This is the lower end of a pressed-together crankshaft, in a two-stroke opposed twin running to 5,500 rpm. 180 a year.

Distances run down the shaft from the engine's middle:
- Crank pin: 20 mm off the axis, shoulder at 18, then an end of 16 mm diameter reaching 29.5. It must not slip at 20 N m.
- Crankcase chamber: 75 mm across, floor at 31.
- Ball bearing 20 × 42 × 12, from 32 to 44.
- Lip seal for a 17 mm shaft, from 46 to 53.
- Starter gear: from 69 to 85, bore tapering 1 in 10 from 17 mm, with a 4 × 4 × 10 key. An M10 × 1 nut holds it.

The bearing takes 2.7 kN peaks. Both crank ends must be lined up while they are pressed together. Hot oil mist as far as the seal, open air below it.

Web and shaft are one piece, turned from 16MnCr5, then milled, case-hardened and ground. That gives hard seats for bearing and seal over a tough core. The M10 × 1 thread is masked from the carbon, which would make it brittle.

The web is 68 mm across and 12 mm thick, which leaves 3.5 mm to the chamber wall. Its pin hole is 0.07 mm under the 16 mm pin. At about 300 MPa of pressure and 0.12 friction, 11 mm of contact grips 0.12 × 300 × π × 16² × 11 / 2 = 160 N m, eight times the need. The web is pressed home on the pin's shoulder, which sets the width.

The journal is 20.005 mm, for a tight inner ring. An undercut at its root lets the grinding wheel run out and rounds the corner.

Below it the shaft drops to 17 mm, so the bearing passes freely as far as its journal, then tapers 1 in 10 with a keyway, a thread relief and the M10 × 1 thread. Two 6 mm holes in the web take a bar that lines up both ends in the press.

CAD program (FreeCAD, mm):

```python
"""Lower crank, drawn upside down: z runs down the shaft from the engine's middle. Only GEAR_Z is measured upward."""

import math

import FreeCAD as App
import Part
from FreeCAD import Vector

LEAD_IN = 0.5
THROW = 20
SHAFT_D = 17
MAIN_BORE = 20
MAIN_W = 12
JOURNAL_D = MAIN_BORE + 0.005
MAIN_BEARING_Z = 32
WEB_D, WEB_FROM, WEB_TO, THRUST_D = 68, 18, 30, 25
TRUING_D, TRUING_HOLES = 6, ((0, 25), (0, -25))  # a bar through both webs clocks them under the press
PIN_END_D = 16
CRANK_PIN_PRESS = 0.07
UNDERCUT_R, UNDERCUT_DEPTH, UNDERCUT_FLAT, UNDERCUT_L = 0.6, 0.4, 1, 2.5
TAPER = 10
SHAFT_THREAD = 10
SHAFT_THREAD_L = 12
RELIEF_D = 8.6
RELIEF_L = 2
KEY_W = 4
KEY_L = 10
KEY_FLOOR = 5.4
KEY_BACK = 9
GEAR_Z = -85
GEAR_HUB_H = 16
X = Vector(1, 0, 0)
Z = Vector(0, 0, 1)


def hole(d, start, way, depth):
    return Part.makeCylinder(d / 2, depth, Vector(*start), way)


MAIN_TOP = MAIN_BEARING_Z + MAIN_W
LOWER_SEAT = (-GEAR_Z - GEAR_HUB_H, -GEAR_Z)
SHAFT_FROM = MAIN_TOP + 2


def crank_taper(seat):
    return [(SHAFT_D / 2 - (z - seat[0]) / TAPER / 2, z) for z in (seat[0], seat[1] - RELIEF_L)]


def crank_outside(seat):
    end = seat[1] + SHAFT_THREAD_L
    return [(WEB_D / 2 - LEAD_IN, WEB_FROM), (WEB_D / 2, WEB_FROM + LEAD_IN), (WEB_D / 2, WEB_TO - LEAD_IN), (WEB_D / 2 - LEAD_IN, WEB_TO), (THRUST_D / 2 + 1.5, WEB_TO), (THRUST_D / 2, WEB_TO + 1.5),
            (THRUST_D / 2, MAIN_BEARING_Z), (JOURNAL_D / 2, MAIN_BEARING_Z), (JOURNAL_D / 2, MAIN_TOP - LEAD_IN), (SHAFT_D / 2, SHAFT_FROM), *crank_taper(seat),
            (SHAFT_THREAD / 2, seat[1] - RELIEF_L), (SHAFT_THREAD / 2, end - 0.7), (SHAFT_THREAD / 2 - 0.7, end)]


UNDERCUT = [(JOURNAL_D / 2 - UNDERCUT_DEPTH, MAIN_BEARING_Z), (JOURNAL_D / 2 - UNDERCUT_DEPTH, MAIN_BEARING_Z + UNDERCUT_FLAT), (JOURNAL_D / 2, MAIN_BEARING_Z + UNDERCUT_L)]


def key_outline(seat):
    middle = seat[1] - KEY_BACK
    r = KEY_W / 2
    low, high = middle - KEY_L / 2 + r, middle + KEY_L / 2 - r
    a, b = Vector(KEY_FLOOR, -r, low), Vector(KEY_FLOOR, -r, high)
    c, d = Vector(KEY_FLOOR, r, high), Vector(KEY_FLOOR, r, low)
    return Part.Face(Part.Wire([
        Part.LineSegment(a, b).toShape(),
        Part.Arc(b, Vector(KEY_FLOOR, 0, high + r), c).toShape(),
        Part.LineSegment(c, d).toShape(),
        Part.Arc(d, Vector(KEY_FLOOR, 0, low - r), a).toShape(),
    ]))


seat = LOWER_SEAT

outside = crank_outside(seat)
root = outside.index((JOURNAL_D / 2, MAIN_BEARING_Z))
relief = [(RELIEF_D / 2, seat[1] - RELIEF_L), (RELIEF_D / 2, seat[1]), (SHAFT_THREAD / 2, seat[1])]

# the undercut's root radius, from the thrust face to the flat
root_x, root_z = UNDERCUT[0]
arc_from = (root_x + UNDERCUT_R, root_z)
arc_to = (root_x, root_z + UNDERCUT_R)
bulge = UNDERCUT_R * (1 - math.sqrt(0.5))
root_arc = Part.Arc(Vector(arc_from[0], 0, arc_from[1]), Vector(root_x + bulge, 0, root_z + bulge), Vector(arc_to[0], 0, arc_to[1])).toShape()

points = [arc_to, *UNDERCUT[1:], *outside[root + 1:-3], *relief, *outside[-2:], (0, outside[-1][1]), (0, WEB_FROM), *outside[:root], arc_from]
outline = Part.makePolygon([Vector(x, 0, z) for x, z in points])
section = Part.Face(Part.Wire([*outline.Edges, root_arc]))

crank = section.revolve(Vector(0, 0, 0), Z, 360)
crank = crank.cut(key_outline(seat).extrude(X * KEY_W))
crank = crank.cut(hole(PIN_END_D - CRANK_PIN_PRESS, (THROW, 0, WEB_FROM), Z, MAIN_BEARING_Z - WEB_FROM))
for x, y in TRUING_HOLES:
    crank = crank.cut(hole(TRUING_D, (x, y, WEB_FROM), Z, WEB_TO - WEB_FROM))

result = crank
Part.show(result)
```
